The base carries a quarter-turn window handle on a sash rail of PVC. Heights are from the rail's face, positions from the handle's axis.

- Handle: an 8 mm stem ending at height 3.0, with a 0.5 mm fillet where it meets the hub; a hub whose underside turns at height 8. A stop lug under the hub fills a 40 degree sector of 9.7 mm radius and is 2.2 mm high. It must turn 90 degrees between stops, its middle swinging 45 degrees either side of the rail's line, to the left of the axis as seen from the room.
- Round the stem's end sits a spring washer, and behind the stem come a 2.66 mm steel washer, both 16 mm across, and a screw head that drops into a 9 mm hole in the rail. The spring washer needs 0.7 mm.
- Room on the rail: 17 mm toward the glass and 14 mm outward, the last 8 mm of it 1 mm lower.
- Rail pilots for two 4 mm countersunk screws: 18 mm either side, along the rail.
- A hand puts 45 N on the lever, 85 mm out, in any direction.
- White, for a damp room; 40,000 a year.

The stops set the material. 45 N at 85 mm is 3.8 N m, and the lug meets its stop at a mean radius of about 7 mm, over some 11 mm²: about 540 N, or 50 MPa. That would creep in a plastic. Die-cast zinc takes it, gives the recesses without machining, and is powder coated white with the bearing faces masked.

The base is 50 x 22 mm and 7 mm high, and overhangs the lower part of the rail by 5 mm. A round seat of 10 mm radius stands 1 mm higher and carries the hub, so that a pull on the lever is held on a wide circle. A 130 degree sector sunk 2.5 mm into it gives the 40 degree lug its 90 degrees of turn.

From below, a recess 3.7 mm deep takes the washers and leaves the spring washer its 0.7 mm. Two bosses, 12 mm square, stay solid under the screws. Outer walls lean 4 degrees and the recess 3, for the die.

The part in CadQuery (millimetres):

```python
"""Handle base."""

from math import cos, radians, sin
import cadquery as cq

WALL = 2
PLAY = 0.3
SCREW_HEAD = 8
SCREW_HOLE = 4.5
TURN = 90
BASE_L, BASE_W, BASE_H, BASE_R, BASE_SCREWS = 50, 22, 7, 7, 36
HUB_Z = 8
STEM_D = 8
BASE_LEDGE = 3.7
STEM_ROOT = 0.5
BASE_BOSS = 12
SEAT_R, LUG_ANGLE, LUG_H = 10, 40, 2.2


def sector(workplane, radius, angle):
    """A sector about -X, on the workplane."""
    x, y = -radius * cos(radians(angle / 2)), radius * sin(radians(angle / 2))
    return workplane.moveTo(0, 0).lineTo(x, y).threePointArc((-radius, 0), (x, -y)).close()


# room for the washers and the stem's screw, between two bosses
plan = (
    cq.Sketch()
    .rect(BASE_L - 4 * WALL, BASE_W - 2 * WALL)
    .push([(-BASE_SCREWS / 2, 0), (BASE_SCREWS / 2, 0)])
    .rect(BASE_BOSS, BASE_BOSS, mode="s")
    .reset()
    .vertices()
    .fillet(1)
    .reset()
)
recess = (
    cq.Workplane("XY")
    .placeSketch(plan)
    .extrude(BASE_LEDGE, taper=3)
    .faces(">Z")
    .edges()
    .fillet(0.5)
)

base = (
    cq.Workplane("XY")
    .placeSketch(cq.Sketch().rect(BASE_L, BASE_W).vertices().fillet(BASE_R).reset())
    .extrude(BASE_H, taper=4)
    .faces(">Z")
    .edges()
    .fillet(1.2)
    .cut(recess)
)

# the hub bears on a wide seat
seat = cq.Workplane("XY", origin=(0, 0, BASE_LEDGE)).circle(SEAT_R).extrude(HUB_Z - BASE_LEDGE)
stem = cq.Workplane("XY").circle(STEM_D / 2).extrude(HUB_Z, taper=-1.5)
base = (
    base.union(seat)
    .cut(stem)
    .copyWorkplane(cq.Workplane("XY", origin=(0, 0, HUB_Z)))
    .pushPoints([(0, 0)])
    .cskHole(STEM_D, STEM_D + 2 * (STEM_ROOT + PLAY), 90)
)

# the lug runs between the sector's two sides
lug_room = sector(
    cq.Workplane("XY", origin=(0, 0, HUB_Z)), SEAT_R, LUG_ANGLE + TURN
).extrude(-LUG_H - PLAY)
base = (
    base.cut(lug_room)
    .copyWorkplane(cq.Workplane("XY", origin=(0, 0, BASE_H)))
    .pushPoints([(-BASE_SCREWS / 2, 0), (BASE_SCREWS / 2, 0)])
    .cskHole(SCREW_HOLE, SCREW_HEAD, 90)
)

result = base
```
